Two camera housings, one each side of a robot's head, tilt together on this shaft. Measure x from the head's middle, left positive.

Bearings of 25 bore sit at −69 to −57 and 57 to 69, with lip seals for 25 outside them to ±77. Between 11 and 57 an encoder ring, a worm wheel (35 to 55, 6 mm key) and a spacer, all of 25 bore, go on from the left. Each camera hub spans 81 to 120 from the middle: a 25 bore to 88.5, where an O-ring must seal, then 20 with a 6 mm keyway 1.6 deep, clamped from 105. Two 3 mm stop pins at radius 26.75 stand out of a bearing housing, from −57 to −50, one 41.5° forward of the top and one 101.5° back of it. The cameras tilt from 30° down to 90° up.

Two 3.5 mm leads enter from below, one for each camera. A hand puts 200 N on a lens, 148 out and 164 forward. It is outdoors; 60 a year.

The hand twists the shaft with 33 N m and bends it with 12 N m at the step to 20. With a 12 mm bore for the leads that makes about 45 MPa before the keyway. Stainless 303 yields near 200, which leaves room for the notch, and it doesn't rust under the seals. It is turned, drilled from both ends and ground at its seats.

The middle is 31.5 in diameter from −57 to 11. Its end at −57 stops one bearing, its end at 11 the stack that slides on from the left.

The camera keyways are only 2.5 deep, for low keys. A normal 3.5 would leave 0.5 mm over the bore; this leaves 1.5. The O-ring grooves lie inboard of the keys, in the 25 part.

In the thick middle, a 10 mm cross hole at −28 lets the leads in, and a 5 mm hole at −52.5 takes a pin that meets the stops. On sharp edges the leads would chafe as the cameras tilt, so the cross hole's are rounded to 1 mm, outside and at the bore. At 12, as wide as the bore, its inner edge would fade out at the sides and couldn't take an even round; the two leads need only 7 side by side.

The model, in build123d:

```python
"""Tilt shaft. Its z is the brief's x, from the head's middle to the left; its x points up when the cameras look level."""

from functools import cache
from build123d import *

TIGHT = SLIDE = 0.02  # both bearings slide on this shaft (g6), and are tight in their housings (N7)
KEY = 6
KEY_SINK = 3.5
TILT_PAD = 65
WHEEL_KEY = (20, 16)
HUB_X = (81, 120)
HUB_SEAT = 88.5
CAMERA_KEY = (103.5, 25)
CAMERA_SEAT = 20
LOW_KEY_SINK = 2.5
HUB_GROOVE = (21.9, 83.5, 86.2)
TILT_JOURNAL = 25 - SLIDE
TILT_END = [(TILT_JOURNAL, HUB_GROOVE[1]), HUB_GROOVE[:2], HUB_GROOVE[::2], (TILT_JOURNAL, HUB_GROOVE[2]), (TILT_JOURNAL, HUB_SEAT, 0.8), (CAMERA_SEAT, HUB_SEAT),
            (CAMERA_SEAT, HUB_X[1] - 1, 0.7), (12, HUB_X[1] - 1, 0.7)]
TILT_SHAFT = [*[(d, -z, *c) for d, z, *c in TILT_END[::-1]], (TILT_JOURNAL, -57), (31.5, -57, 0.5), (31.5, 11, 0.5), (TILT_JOURNAL, 11), *TILT_END]
HERE = Location()
DOWN = (Align.CENTER, Align.CENTER, Align.MAX)


def on(origin, z, x=None):
    return Plane(origin, x_dir=x, z_dir=z).location


def both(size):
    return (-size, size)


STOP_FINGER, STOP_HOLES = on((29, 0, -52.5), (1, 0, 0)), (3.03, 5.03)  # with room for retaining compound


def drill(places, d, depth, frame=HERE):
    """Holes from each place down its -z, in a piece that stands at frame."""
    with Locations(*[frame.inverse() * at for at in places]):
        Cylinder(d / 2, depth, align=DOWN, mode=Mode.SUBTRACT)


def corners(section):
    """A turned section as (radius, z) points, with its chamfers."""
    points, plain = [], [Vector(d / 2, z) for d, z, *_ in section]
    for k, (_, _, *edge) in enumerate(section):
        here, sides = plain[k], (plain[k - 1], plain[(k + 1) % len(plain)])
        points += [here + (side - here).normalized() * edge[0] for side in sides] if edge else [here]
    return [(round(p.X, 4), round(p.Y, 4)) for p in points]


def turn(section, mode=Mode.ADD):
    revolve(Face(Wire.make_polygon([(r, 0, z) for r, z in corners(section)])), Axis.Z, mode=mode)


def key_place(shaft, middle, sink=KEY_SINK):
    return on((shaft / 2 - sink, 0, middle), (1, 0, 0), (0, 0, 1))


def shaft_keyway(shaft, middle, length, sink=KEY_SINK):
    with BuildSketch(Plane(key_place(shaft, middle, sink))) as slot:
        SlotOverall(length, KEY)
    extrude(slot.sketch, KEY, mode=Mode.SUBTRACT)


LEAD_HOLE = on((-16, 0, -28), (-1, 0, 0))
LEAD_HOLE_D, LEAD_EDGE = 10, 1  # narrower than the bore, so that its inner edge can be rounded all the way
TILT_KEYS = [*[(CAMERA_SEAT, middle, CAMERA_KEY[1], LOW_KEY_SINK) for middle in both(CAMERA_KEY[0])], (25, TILT_PAD - WHEEL_KEY[0], WHEEL_KEY[1], KEY_SINK)]


@cache
def make_tilt_shaft():
    with BuildPart() as shaft:
        turn(TILT_SHAFT)
        for key in TILT_KEYS:
            shaft_keyway(*key)
        drill([LEAD_HOLE], LEAD_HOLE_D, 16)
        fillet([e for e in shaft.edges().filter_by(Axis.X, reverse=True)  # outside and at the bore, so that the leads don't chafe
                if e.center().X < 0 and abs(e.center().Z - LEAD_HOLE.position.Z) < LEAD_HOLE_D / 2 + 0.1], LEAD_EDGE)
        drill([STOP_FINGER], STOP_HOLES[1], 25)
    return shaft.part


result = make_tilt_shaft()
```
